A collar joins an atomizer's plastic neck to its base cover. Datum: the neck's inner face; rearwards positive.

The neck has a 73 mm skirt from 0 to 11.8, and an M3 screw at 4 and 45° that keys the collar through a thin nut, 5.5 mm across and 1.8 thick. Five rods clamp it: 14 mm shanks with 1.5 mm cord O-rings, 15.1 mm over the ring, and 18 mm shoulders at 15, on radius 27 every 72° from 54°. The worst pulls 460 N.

On the axis screws an M32 x 1.5 voltage case, also seating at 15. On radius 27, lines up to 4 mm pass at 18, 162 and 306°, spent air at 234°, and a 6 mm paint tube, still bending, at 90°. The cover's nut is M90 x 1.5 and tightens against a face at 22; a 4 mm pin spanner holds the collar.

60 kV ahead, earth behind. Under 110 mm across; 300 yearly.

With 60 kV on one side and earth on the other, the collar has to insulate, so it is turned from acetal and then drilled and milled.

A floor 15 mm thick does most of the work. It carries the M32 thread and takes the rods' shoulders. At 460 N the smallest shoulder ring, 17.6 by 15.7 mm between its chamfers, sees 460 / 50 = 9 MPa. Its front is a 72.9 mm spigot in the neck's skirt. Behind, an 82 mm bore leaves room for the rods and the paint tube's sweep.

Rod holes are 14.5 mm, except the one at 54°. The key screw's hole breaks into that one, and its edge would cut a squeezed O-ring, so it is 15.1 mm and the ring passes unsqueezed. Lines and spent air get 10 mm holes and the bending paint tube 14. A slot in the spigot holds the screw's nut.

Outside, a 92 mm flange 10 mm long separates neck and nut, with four spanner holes 2 mm deep. The M90 thread lies behind it.

CAD program (build123d, mm):

```python
"""Collar. z = 0 is its rear end, 34 mm behind the neck's inner face, and z rises forwards, against the brief's datum.

Sizes named _AT count forwards from the robot's mounting face, which puts the neck's inner face at 143. Angles run anticlockwise as seen from the neck.
"""

import math
from build123d import *

COLLAR_D, COLLAR_SEAM_AT, NECK_AT, COLLAR_R = 92, 121, 131, 3
SPANNER_D, SPANNER_DEEP, SPANNER_ANGLES = 4, 2, (0, 90, 180, 270)
COLLAR_SPANNER_AT = 125
NECK_SCREW_AT = 139
NECK_SCREW_ANGLE = 45
CLEAR = {3: 3.4, 4: 4.5, 10: 10.5, 14: 14.5}
SLIP = 0.1  # taken off a spigot
EDGE = 0.4
DRILL_POINT = 118
RELIEF_W = {0.5: 1.3, 0.75: 1.5, 1: 2, 1.5: 2.5}  # thread reliefs, by pitch
RELIEF_UNDER, RELIEF_OVER = {0.5: 0.8, 0.75: 1.2, 1: 1.4, 1.5: 2.2}, 0.3  # on the diameter, outside and inside
PORT_R = 27
DRIVE, SHAPE_IN, SHAPE_OUT, BEARING, BRAKE = AIR_ANGLES = (54, 126, 198, 270, 342)
WASH, FIBRE, EXHAUST, RETURN = LINE_ANGLES = (18, 162, 234, 306)
PAINT = 90
NECK_FACE_AT, SPIGOT_D, FLOOR_AT, COLLAR_AT, COLLAR_BORE = 143, 73, 128, 109, 82
COLLAR_LINE_D = 10
COLLAR_PAINT_D = 14
SEAL_LEAD_IN = 0.3
ROD_SHANK = 14
CASCADE_THREAD = (32, 1.5)
COLLAR_THREAD = (90, 1.5)


def polar(r, *angles):
    return [(r * math.cos(math.radians(a)), r * math.sin(math.radians(a))) for a in angles]


def radial(angle, z):
    """The plane at height z whose normal points outward at that angle."""
    return Plane((0, 0, z), (0, 0, 1), (*polar(1, angle)[0], 0))


def broken(section):
    """A section's corners as (radius, z, radius of the arc that ends there: positive to the left, 0 for a line)."""
    spots, path = [Vector(p[0] / 2, p[1]) for p in section], []
    for k, (here, point) in enumerate(zip(spots, section)):
        size, radius = (*point[2:], 0, 0)[:2]
        back, on = (spots[k - 1] - here).normalized(), (spots[(k + 1) % len(spots)] - here).normalized()
        if radius:
            size = radius / math.tan(math.radians(back.get_angle(on)) / 2)
        if size:
            path += [(*tuple(here + back * size)[:2], 0), (*tuple(here + on * size)[:2], math.copysign(radius, on.cross(back).Z))]
        else:
            path.append((here.X, here.Y, 0))
    return path


def half_section(section):
    path = broken(section)
    with BuildSketch(Plane.XZ) as half:
        with BuildLine():
            for a, b in zip(path[-1:] + path, path):
                if b[2]:
                    RadiusArc(a[:2], b[:2], -b[2])
                else:
                    Line(a[:2], b[:2])
        make_face()
    return half.sketch


def groove(*grooves):
    for mouth, root, z0, z1 in grooves:
        mouth += math.copysign(0.2, mouth - root)
        revolve(half_section([(root, z0), (mouth, z0), (mouth, z1), (root, z1)]), Axis.Z, mode=Mode.SUBTRACT)


def hole(spots, d, z0, z1, point=False, on=Plane.XY):
    """Holes from z0 to z1, flat at the end or with the drill's point beyond it."""
    tip = z1 + math.copysign(d / 2 / math.tan(math.radians(DRILL_POINT / 2)), z1 - z0) * point
    bit = Solid.revolve(half_section([(0, z0), (d, z0), (d, z1), (0, tip)]).face(), 360, Axis.Z)
    add([bit.moved(on.location * Pos(x, y)) for x, y in spots], mode=Mode.SUBTRACT)


def threaded(size, start, shoulder, inside=False):
    """A thread that runs from start toward a shoulder, and the relief before the shoulder."""
    d, pitch = size
    end = shoulder + math.copysign(RELIEF_W[pitch], start - shoulder)
    return (d, pitch, start, end), (d, d + RELIEF_OVER if inside else d - RELIEF_UNDER[pitch], *sorted((end, shoulder)))


def lead_in(spots, d, size, z, way=1, on=Plane.XY):
    """Chamfer the mouths of holes that run from z, upward (1) or downward (-1)."""
    bit = Solid.revolve(half_section([(0, z), (d + 2 * size, z), (d, z + way * size), (0, z + way * size)]).face(), 360, Axis.Z)
    add([bit.moved(on.location * Pos(x, y)) for x, y in spots], mode=Mode.SUBTRACT)


def port(*angles):
    return polar(PORT_R, *angles)


CENTRE = [(0, 0)]
COLLAR_FLANGE_Z, COLLAR_FACE_Z, COLLAR_FLOOR_Z, COLLAR_L = (t - COLLAR_AT for t in (COLLAR_SEAM_AT, NECK_AT, FLOOR_AT, NECK_FACE_AT))
COLLAR = [
    (COLLAR_BORE, 0, EDGE), (COLLAR_THREAD[0], 0, 1), (COLLAR_THREAD[0], COLLAR_FLANGE_Z), (COLLAR_D, COLLAR_FLANGE_Z, 0.3), (COLLAR_D, COLLAR_FACE_Z, 0, COLLAR_R),
    (SPIGOT_D - SLIP, COLLAR_FACE_Z), (SPIGOT_D - SLIP, COLLAR_L, 0.6), (CASCADE_THREAD[0], COLLAR_L, 0.3), (CASCADE_THREAD[0], COLLAR_FLOOR_Z, 0.3), (COLLAR_BORE, COLLAR_FLOOR_Z),
]
COLLAR_THREADED, COLLAR_RELIEF = threaded(COLLAR_THREAD, 0, COLLAR_FLANGE_Z)
COLLAR_DRIVE_D = 15.1  # the neck screw's hole opens into this rod's way, so the rod's O-ring passes it unsqueezed
COLLAR_HOLES = [
    (port(SHAPE_IN, SHAPE_OUT, BEARING, BRAKE), CLEAR[ROD_SHANK]), (port(DRIVE), COLLAR_DRIVE_D), (port(*LINE_ANGLES), COLLAR_LINE_D), (port(PAINT), COLLAR_PAINT_D),
]
COLLAR_SCREW_PLANE = radial(NECK_SCREW_ANGLE, NECK_SCREW_AT - COLLAR_AT)
NECK_NUT_R = 34.58
NECK_NUT_SLOT = (5.6, -1.5, 8)
NECK_SCREW_ROOM_R = 33.2

with BuildPart() as collar:
    revolve(half_section(COLLAR), Axis.Z)
    groove(COLLAR_RELIEF)
    for spots, d in COLLAR_HOLES:
        hole(spots, d, COLLAR_FLOOR_Z, COLLAR_L)
        lead_in(spots, d, SEAL_LEAD_IN, COLLAR_FLOOR_Z)
    for angle in SPANNER_ANGLES:
        hole(CENTRE, SPANNER_D, COLLAR_D / 2, COLLAR_D / 2 - SPANNER_DEEP, point=True, on=radial(angle, COLLAR_SPANNER_AT - COLLAR_AT))
    # the neck screw's nut lies in this slot and keys the collar to the body
    with BuildSketch(COLLAR_SCREW_PLANE.offset(NECK_NUT_R)):
        SlotArc(Edge.make_line((NECK_NUT_SLOT[1], 0), (NECK_NUT_SLOT[2], 0)), NECK_NUT_SLOT[0])
    extrude(amount=SPIGOT_D / 2 - NECK_NUT_R, mode=Mode.SUBTRACT)
    hole(CENTRE, CLEAR[3], SPIGOT_D / 2, NECK_SCREW_ROOM_R, point=True, on=COLLAR_SCREW_PLANE)

result = collar.part
```
